- Ties a robot's thin front body panel to a steel bar behind it.
- Datum: the middle of the bar's front face. The bar has two 5 mm holes, 30 mm to each side, through which M4 × 10 screws come from behind. The bar is 5 mm thick.
- The panel is painted 3 mm ABS, and no fastener may show on its front. At the datum's height its inner face is 75 mm ahead in the middle and 72 mm ahead at 30 mm to the side. It curves to a radius of about 147 mm and leans back about 5 degrees toward the top.
- Worst load: a knee pressing the panel inward with 200 N.
- Two hundred a year.

The panel's inner face curves across and leans, so the pad that meets it has no flat or standard shape. Printing in PA12 makes it directly, and 200 a year would not repay a tool.

A pad 84 mm wide, 26 mm high and about 4 mm thick follows the panel, with 0.1 mm left for glue. The broad bond holds the panel without a visible fastener.

Two round legs of 12 mm run straight back from the pad to the bar's face, in line with its holes. Each has a 5.6 mm hole, 12 mm deep, for a heat-set M4 brass insert 8 mm long, because threads cut in nylon would wear when the panel is taken off. A 5 mm hole would be about 0.6 mm too narrow for the usual M4 insert, and melted nylon would well up on the face that must lie on the bar. If the insert's maker gives another size, the hole takes that.

At 200 N in the middle, each leg carries 100 N on 88 mm² round its hole, about 1.1 MPa. The pad works harder: between legs 60 mm apart it bends with 200 × 60 / 4 = 3000 N·mm. Bonded to the panel it is part of a section 26 mm high and about 7 mm thick, which sees 3000 / (26 × 7² / 6) = 14 MPa, about a third of what printed PA12 bears. Alone, at 3.9 mm, the pad would see about 45 MPa and be near breaking, so the glue must cover all of it.

It is printed with the legs upward.

The part in build123d (millimetres):

```python
"""Lower panel lug. The origin is on the floor, on the robot's axis: x to its left, y backward, z up. The middle of the bar's front face is at (0, -17, 390)."""

import math
from bisect import bisect
from functools import cache
from build123d import *

WALL = 3  # formed ABS
SEAM = 1
BOND = 0.1  # glue line
BASE_R = 257
BAND_TOP = 74
SKIN_LOW, SKIN_TOP = BAND_TOP + SEAM, 948
KNEE_R, KNEE_Z, FLARE_R, SHOULDER_R = 100, 300, 420, 109  # cone and column meet at the knee, blended by the flare
FRONT_FULL = 0.92
FRONT_SEAM = [(60, 162), (199, 109), (260, 95), (320, 82), (380, 72), (450, 65), (520, 60), (620, 58), (970, 58)]  # height, distance ahead of the axis
LAP_IN, LAP_OUT = 3.5, 6  # the front panels' edges lie so far inside and ahead of that line
SLOT_TOP = 220
NECK_Y = 18
MAST_D = 60
MAST_Y = NECK_Y
CROSS_T = 5
CROSS_CLEAR = 30
FRONT_BARS = (390, 845)
DOWN = (Align.CENTER, Align.CENTER, Align.MAX)
SIDES = (1, -1)  # the robot's left is +x


def sin(angle):
    return math.sin(math.radians(angle))


def cos(angle):
    return math.cos(math.radians(angle))


def tan(angle):
    return math.tan(math.radians(angle))


def facing(at, way, across=None):
    """A frame whose z points that way."""
    return Location(Plane(origin=at, x_dir=across, z_dir=way))


CONE = math.degrees(math.atan2(BASE_R - KNEE_R, KNEE_Z - SKIN_LOW))
COLUMN = math.degrees(math.atan2(SHOULDER_R - KNEE_R, SKIN_TOP - KNEE_Z))
FLARE_LEG = FLARE_R * tan((CONE + COLUMN) / 2)
FLARE_CENTRE = (KNEE_R + FLARE_LEG * sin(CONE) + FLARE_R * cos(CONE), KNEE_Z - FLARE_LEG * cos(CONE) + FLARE_R * sin(CONE))


def flare_ends(inset):
    return FLARE_CENTRE[1] - (FLARE_R + inset) * sin(CONE), FLARE_CENTRE[1] + (FLARE_R + inset) * sin(COLUMN)


def skin_radius(z, inset=0):
    """The radius of cone, flare and column, so far under the surface."""
    low, high = flare_ends(inset)
    if z < low:
        return KNEE_R + (KNEE_Z - z) * tan(CONE) - inset / cos(CONE)
    if z > high:
        return KNEE_R + (z - KNEE_Z) * tan(COLUMN) - inset / cos(COLUMN)
    return FLARE_CENTRE[0] - math.sqrt((FLARE_R + inset) ** 2 - (FLARE_CENTRE[1] - z) ** 2)


def seam_ahead(z):
    """How far ahead of the axis the front seam runs: a smooth curve through FRONT_SEAM."""
    rates = [(b[1] - a[1]) / (b[0] - a[0]) for a, b in zip(FRONT_SEAM, FRONT_SEAM[1:])]
    slopes = [rates[0], *(2 * p * q / (p + q) if p * q > 0 else 0 for p, q in zip(rates, rates[1:])), rates[-1]]
    k = min(max(bisect([row[0] for row in FRONT_SEAM], z) - 1, 0), len(rates) - 1)
    (z0, a), (z1, b) = FRONT_SEAM[k], FRONT_SEAM[k + 1]
    h = z1 - z0
    t = (z - z0) / h
    return (1 + 2 * t) * (1 - t) ** 2 * a + t * (1 - t) ** 2 * h * slopes[k] + t * t * (3 - 2 * t) * b + t * t * (t - 1) * h * slopes[k + 1]


def front_edge(z):
    """Half the width of the front panels."""
    return math.sqrt(skin_radius(z) ** 2 - seam_ahead(z) ** 2) - LAP_IN


def front_arc(z, inset=0):
    """The centre (y) and the radius of the front panels' section, so far under the surface."""
    crown = FRONT_FULL * skin_radius(z)
    rise = crown - seam_ahead(z) - LAP_OUT
    radius = (front_edge(z) ** 2 + rise ** 2) / (2 * rise)
    slope = FRONT_FULL * (skin_radius(z + 0.5) - skin_radius(z - 0.5))
    return radius - crown, radius - inset * math.hypot(1, slope)


def heights(low, high, step=25):
    count = max(round((high - low) / step), 4)
    return [low + (high - low) * k / count for k in range(count + 1)]


UPPER_FRONT = (SLOT_TOP, SKIN_TOP)


@cache
def front_skin(span, inset=0, past=12):
    """The body from which a front panel is cut: a loft of half rounds."""
    sections = []
    for z in heights(span[0] - past, span[1] + past):
        y, r = front_arc(z, inset)
        sections.append(Wire([Edge.make_three_point_arc((-r, y, z), (0, y - r, z), (r, y, z)), Edge.make_line((r, y, z), (-r, y, z))]))
    return Solid.make_loft(sections)


LUG_H = 26
INSERT_D = 5.6  # hole for a heat-set M4 insert
INSERT_L = 8
FRONT_BAR_FACE = MAST_Y - MAST_D / 2 - CROSS_T


@cache
def make_panel_lug(z):
    """A pad in the upper front panel, with two legs that stand on a front cross bar."""
    seats = [facing((s * CROSS_CLEAR, FRONT_BAR_FACE, z), (0, 1, 0)) for s in SIDES]
    with BuildPart() as lug:
        with Locations((0, -BASE_R / 2, z)):
            Box(2 * CROSS_CLEAR + 24, BASE_R - 100, LUG_H)
        add(front_skin(UPPER_FRONT, WALL + 4), mode=Mode.SUBTRACT)
        with Locations(*seats):
            Cylinder(6, BASE_R / 2, align=DOWN)
            Cylinder(INSERT_D / 2, INSERT_L + 4, align=DOWN, mode=Mode.SUBTRACT)
        add(front_skin(UPPER_FRONT, WALL + BOND), mode=Mode.INTERSECT)
    return lug.part


result = make_panel_lug(FRONT_BARS[0])
```
